Please design the rod of a 16 mm air cylinder. Measure from its outer end, with the rod in.

The body's front face is at 3.5 mm. An 8 mm H8 guide runs from 3.8 to 11.8 mm and holds a rubber lip seal at 7.5 to 10 mm. The rod moves 5.2 mm outward from there. At assembly, guide and seal are pushed on over the outer end.

The piston's front lies at 17 mm. It is aluminium, 6 mm long, with a 5 mm reamed hole and a 90 degree countersink, 7 mm wide, at the back. The joint must be airtight, stay fixed for life and end level with the piston's back.

A tool is held to the outer end by an M4 screw that enters 7 mm, and a spanner must hold the rod meanwhile. Expect 302 N out and 226 N in at proof pressure, and metal stops at the piston taking 0.0375 J. The air is filtered and may be damp. We make 60,000 a year.

Damp air and a running lip seal call for a smooth rod that doesn't rust, so I turn it from stainless 304 and grind it to 7.98 mm. A free-cutting grade is out, because the tail is formed cold.

The tail is a 5.03 mm spigot, pressed into the piston against a shoulder that takes the outward thrust. A 3.8 mm hole, 1.8 mm deep, leaves a lip about 0.6 mm thick, which is flared into the countersink and ends level with the piston. Its section is 8.5 mm², so the 226 N pull gives 27 MPa; the blow at the outer stop pulls here too, and must be tested.

The M4 thread is full for 8 mm, in a hole 11 mm deep. Solid steel remains between the two holes, so no air gets through. Flats 6 mm apart take the spanner. They run 3 mm back, all of it outside the body, then rise on 30 degree ramps that end at 4.7 mm, ahead of the seal. Ramps and a rounded nose cone let the seal slide on uncut.

The model, in build123d:

```python
"""Piston rod, along X from its outer end.

Names that end in _X are depths from the body's front face, which lies ROD_PROJECTION behind that end.
"""

from math import radians, tan
from build123d import *

STROKE = 5
TRAVEL = STROKE + 0.2  # the stroke is 5 +1/0: coat and tolerances must not shorten it
ROD_SIZE = 8
SEAL_LEAD_ANGLE = 30  # the rod's nose and ramps
TAP_LEAD = 2.5
RING_X = 1.5
RING_THICKNESS = 1
COLLAR_LENGTH = 5.8
PISTON_LENGTH = 6
PISTON_HOLE_D = 5
STAKE_SINK_D = 7  # 90 degree countersink
ROD_D = ROD_SIZE - 0.02
ROD_PROJECTION = 3.5
ROD_LEAD, ROD_BLEND = 0.7, 0.8  # the nose's cone, and the radius that blends it into the rod
FLATS_ACROSS, FLATS_LENGTH = 6, 3  # their inner ends
ROD_THREAD, ROD_PITCH, ROD_FULL_THREAD, ROD_HOLE_DEPTH = 4, 0.7, 8, 11
ROD_TAP_DEPTH = ROD_FULL_THREAD + TAP_LEAD * ROD_PITCH
ROD_SINK_D = 4.6
DRILL_POINT = 118
SPIGOT_D = PISTON_HOLE_D + 0.03  # ground; 0.014 to 0.034 tight in the reamed hole, so that no air passes the piston
STAKE_HOLE_D, STAKE_HOLE_DEPTH = 3.8, 1.8  # the spigot ends in a thin lip, which an orbital riveter flares with 1.2 kN
STAKE_D = 6.2  # over the flared lip
FLANGE_X = RING_X + RING_THICKNESS
COLLAR_END_X = FLANGE_X + COLLAR_LENGTH
PISTON_X = COLLAR_END_X + TRAVEL
ROD_SHOULDER = ROD_PROJECTION + PISTON_X
ROD_LENGTH = ROD_SHOULDER + PISTON_LENGTH
SEAL_LEAD_SLOPE = tan(radians(SEAL_LEAD_ANGLE))


def band(start, length, diameter, bore=0, mode=Mode.ADD):
    """Half section of a disc or ring about X, in the sketch that is open."""
    with Locations((start, bore / 2)):
        Rectangle(length, (diameter - bore) / 2, align=Align.MIN, mode=mode)


def corner(sketch, x, diameter):
    """The corner of a half section at that length and diameter."""
    return sketch.vertices().sort_by_distance((x, diameter / 2, 0))[0]


def drilling(start, end, diameter):
    """Takes the half section of a drilled hole, with its point beyond the end, from the sketch that is open."""
    point = diameter / 2 / tan(radians(DRILL_POINT / 2))
    tip = end + point if end > start else end - point
    Polygon((start, 0), (tip, 0), (end, diameter / 2), (start, diameter / 2), align=None, mode=Mode.SUBTRACT)


lip_root = ROD_LENGTH - (STAKE_SINK_D - SPIGOT_D) / 2
rim = (STAKE_SINK_D - STAKE_D) / 2
mouth = STAKE_D / 2 - rim
ramp = (ROD_SIZE - FLATS_ACROSS) / 2 / SEAL_LEAD_SLOPE
with BuildPart() as rod:
    with BuildSketch() as half:
        Polygon((0, 0), (ROD_SHOULDER, 0), (ROD_SHOULDER, ROD_D / 2), (ROD_LEAD, ROD_D / 2),
                (0, ROD_D / 2 - ROD_LEAD * SEAL_LEAD_SLOPE), align=None)
        fillet(corner(half, ROD_LEAD, ROD_D), ROD_BLEND)
        band(ROD_SHOULDER, PISTON_LENGTH, SPIGOT_D)
        # The hollow end, with its lip as flared into the piston's countersink
        Polygon((lip_root, SPIGOT_D / 2), (ROD_LENGTH, SPIGOT_D / 2), (ROD_LENGTH, mouth), (ROD_LENGTH - rim, STAKE_D / 2), align=None)
        Polygon((ROD_LENGTH - mouth, 0), (ROD_LENGTH, 0), (ROD_LENGTH, mouth), align=None, mode=Mode.SUBTRACT)
        drilling(ROD_LENGTH, ROD_LENGTH - STAKE_HOLE_DEPTH, STAKE_HOLE_D)
        # Tap drill hole
        drilling(0, ROD_HOLE_DEPTH, ROD_THREAD - ROD_PITCH)
    revolve(axis=Axis.X)
    with Locations(Plane((0, 0, 0), z_dir=(-1, 0, 0))):
        CounterSinkHole(ROD_THREAD / 2, ROD_SINK_D / 2, ROD_TAP_DEPTH, 90)

    # Spanner flats; their ramps let the rod seal slide on
    with BuildSketch():
        Polygon((0, FLATS_ACROSS / 2), (FLATS_LENGTH, FLATS_ACROSS / 2), (FLATS_LENGTH + ramp, ROD_SIZE / 2), (0, ROD_SIZE / 2),
                align=None)
        mirror(about=Plane.XZ)
    extrude(amount=ROD_SIZE / 2, both=True, mode=Mode.SUBTRACT)

result = rod.part
```
